Two upright arms carry a robot's camera head. Each arm has a pocket in its outer face, and wiring runs in one of them. The pockets need closing.

- Datum: the tilt shaft's axis, x forward and y up in the arm's outer face, which is flat.
- The arm is round below, 46 mm in radius about the shaft, and widens to 120 mm at y 143, where the head begins.
- The pocket widens upward from x ±39 at y 22 to x ±47 at the top.
- The arm has M3 threads at x ±52, y 110 and x ±26, y -24.
- A slit at y 0 lets the arm clamp the shaft, and closes slightly when tightened.
- Visible, painted like the arm; sun and rain; no load but a hand's touch.
- Must come off to reach the wiring plugs.
- 240 a year.

The arm's face is flat and the cover carries nothing, so a flat 1 mm sheet is enough. I laser cut it from 5052-H32 and paint it to match.

Its outline repeats the arm's: a 46 mm radius round the shaft, with straight sides up to 120 mm wide at y 143. The edges then line up, no rim catches on anything, and the cover ends level with the head's underside. It also hides the shaft's end and the slit.

The outline is symmetrical, so one part fits both arms.

Four 3.4 mm holes match the arm's threads. The upper pair lies outside the pocket, on the arm's solid border, and keeps about 3 mm of sheet to the edge. The threads lie on both sides of the slit, so the cover goes on after the shaft is clamped, and the holes' 0.4 mm of clearance takes up the slight closing.

The model, in build123d:

```python
"""Arm cover."""

import math
from build123d import *

ARM_R = 46
ARM_TOP_HALF = 60
ARM_COVER_T = 1
ARM_COVER_SCREWS = [(-52, 110), (52, 110), (-26, -24), (26, -24)]
HEAD_Z = 143
CLEAR = {2.5: 2.9, 3: 3.4, 4: 4.5, 5: 5.5, 6: 6.6, 8: 9}
CUT = Mode.SUBTRACT
LOW = (Align.CENTER, Align.CENTER, Align.MIN)
MIDDLE = ((0, 0),)


def rod(d, z0, z1, at=MIDDLE, plane=Plane.XY, mode=Mode.ADD):
    with Locations(*[plane.location * Pos(x, y, min(z0, z1)) for x, y in at]):
        Cylinder(d / 2, abs(z1 - z0), align=LOW, mode=mode)


def bore(d, z0, z1, at=MIDDLE, plane=Plane.XY):
    rod(d, z0, z1, at, plane, CUT)


def arm_outline(inset=0, over=0):
    with BuildSketch() as s:
        Circle(ARM_R - inset)
        lean = math.asin((ARM_TOP_HALF - ARM_R) / HEAD_Z)
        x, y = (ARM_R - inset) * math.cos(lean), -(ARM_R - inset) * math.sin(lean)
        Polygon((-x, y), (x, y), (ARM_TOP_HALF - inset, HEAD_Z + over), (inset - ARM_TOP_HALF, HEAD_Z + over), align=None)
    return s.sketch


with BuildPart() as p:
    extrude(arm_outline(), ARM_COVER_T)
    bore(CLEAR[3], 0, ARM_COVER_T, ARM_COVER_SCREWS)

result = p.part
```
